Two vertical guides keep a crossbar level while a ball screw between them lifts six pistons. Design one guide.

- Ball bush on the crossbar: for a 25 mm shaft, 112 mm long, 365 mm of travel.
- Upper plate: seat 25 mm in diameter, 15 mm deep. Lower plate: the same diameter, 5 mm deep. The plates' faces are 525 mm apart.
- An M10 screw comes through each plate and reaches 20 mm past the seat's floor.
- Rubber buffers with 24.2 mm bores grip the guide at both ends.
- Pull: if the crossbar runs onto the lower buffers, the drive's peak of 19 kN hangs on both guides, 9.5 kN each.
- Tilt: one blocked outer piston takes 3 kN, the others 0.7 kN each. At 465 mm that makes 2.3 x 0.465 = 1.07 kN m, shared by both guides.
- 120 a year.

Balls run on this part, so its surface must be hard and ground. Shafting is sold that way. I cut it to length and only face, chamfer and tap the ends.

The length follows from the plates: 525 + 15 + 5 = 545 mm. Both ends sit in their seats, so the seats place the shaft and the screws only hold it. Each end has an M10 thread 25 mm deep, 5 mm more than the screw's reach, so the screw tightens before it bottoms. A pull of 9.5 kN on the M10's 58 mm² is 164 MPa; a stainless screw of class 70 yields at 450 MPa.

The bush sets the diameter: 25 h6, which is 24.987 to 25 mm, as shafting is sold. The program draws 24.98 mm, 0.007 mm too thin, so the shaft must be ordered and checked to h6, not to the drawn size. The tilt gives each guide 535 N m. If one section had to bear all of it, the stress would be 535,000 / 1,534 mm³ = 349 MPa. It peaks at the surface, where the steel is hardened.

The 1 mm chamfers lead the shaft into bush, buffers and seats.

CAD program (build123d, mm):

```python
"""Dose guide."""

import math
from types import SimpleNamespace
from build123d import *

X, Y, Z = Vector(1, 0, 0), Vector(0, 1, 0), Vector(0, 0, 1)
CUT = Mode.SUBTRACT


def at(point, way=Z, x=None):
    """The place whose z axis points along way, and whose x axis along x."""
    return Plane(Vector(point), x_dir=x or (Y if abs(Vector(way).X) > 0.9 else X), z_dir=way).location


def outline(points):
    """A face through corners (u, v) or (u, v, radius)."""
    corners, ends = [Vector(p[0], p[1]) for p in points], []
    for k, (p, here) in enumerate(zip(points, corners)):
        if len(p) < 3 or not p[2]:
            ends.append([here])
            continue
        back, ahead = (corners[k - 1] - here).normalized(), (corners[(k + 1) % len(points)] - here).normalized()
        half = math.acos(back.dot(ahead)) / 2
        leg = p[2] / math.tan(half)
        ends.append([here + back * leg, here + (back + ahead).normalized() * (p[2] / math.sin(half) - p[2]), here + ahead * leg])
    edges = []
    for before, this in zip(ends[-1:] + ends, ends):
        if (this[0] - before[-1]).length > 1e-6:
            edges.append(Edge.make_line(before[-1], this[0]))
        if len(this) == 3:
            edges.append(Edge.make_three_point_arc(*this))
    return Face(Wire(edges))


def turned(points, mode=Mode.ADD, place=Location()):
    """A profile of corners (radius, z), revolved about the z axis of a place."""
    revolve(place * Plane.XZ.location * outline(points), Axis.Z.located(place), mode=mode)


def boss(points, way, d, length, mode=Mode.ADD):
    """Round bosses that rise from the points along way."""
    with Locations(*[at(p, way) for p in points]):
        Cylinder(d / 2, length, align=(Align.CENTER, Align.CENTER, Align.MIN), mode=mode)


def drill(points, way, d, depth):
    """Holes that go in at the points along way; tapped holes are drawn at the thread's diameter."""
    boss(points, way, d, depth, CUT)


def catalogue(**rows):
    """A table of sizes; gives one set of them for each column."""
    return [SimpleNamespace(**dict(zip(rows, column))) for column in zip(*rows.values())]


DOSE_BALL, LIFT_BALL = catalogue(
    d=(25, 20),
    length=(525, 700),  # of the ball thread
    nut_d=(40, 36),  # g6
    nut_l=(85, 51),
    flange_d=(62, 58),
    flange_t=(12, 10),
    flats=(48, 44),  # of the flange, which face along y
    bolts=(51, 47),  # bolt circle
    hole=(6.6, 6.6),
    oil=(6, 6),  # thread for the grease nipple
    nut_z=(432, 453),  # where the nut's flange bears
    journal=(20, 15),  # h6, for the fixed bearing
    journal_l=(68, 46),  # with the lock nut's thread
    thread_l=(15, 12),
    thread_pitch=(1, 1),
    drive_d=(17, 12),  # h7, for the coupling
    drive_l=(25, 20),
    tail_d=(20, 15),  # h6
    tail_l=(19, 13),
    groove_z=(14, 9),  # from the tail's shoulder to the circlip's groove
    groove_d=(19, 14.3),
    groove_w=(1.3, 1.1),
    tail_tap=(0, 16),  # depth of an M6 thread in the tail's end
)
DOSE_SUPPORT, LIFT_SUPPORT = catalogue(
    bore=(20, 15),
    square=(68, 52),  # of the flange
    flange_d=(85, 63),
    length=(52, 32),
    bolts=(70, 50),  # bolt circle
    hole=(6.6, 5.5),
    pilot=(57, 40),  # g6
    pilot_l=(30, 17),
    flange_t=(22, 15),
    inner_l=(56, 36),  # inner rings and collars
)
PLATE_TOP = 980
PLATE_T = 40
GUIDE_D = 25
SCREW_Z = PLATE_TOP - 2 - DOSE_SUPPORT.pilot_l  # the ball screw's upper shoulder
TIE_TOP = SCREW_Z - DOSE_BALL.length - 8


def guide_shaft(length, ends):
    """A ground rod for LM25 bushes, tapped M10 at the ends given."""
    r = GUIDE_D / 2 - 0.01
    turned([(0, 0), (r - 1, 0), (r, 1), (r, length - 1), (r - 1, length), (0, length)])
    for z, way in ends:
        drill([(0, 0, z)], way, 10, 25)


length = PLATE_TOP - PLATE_T + 15 - TIE_TOP + 5
with BuildPart() as shaft:
    guide_shaft(length, [(0, Z), (length, -Z)])

result = shaft.part
```
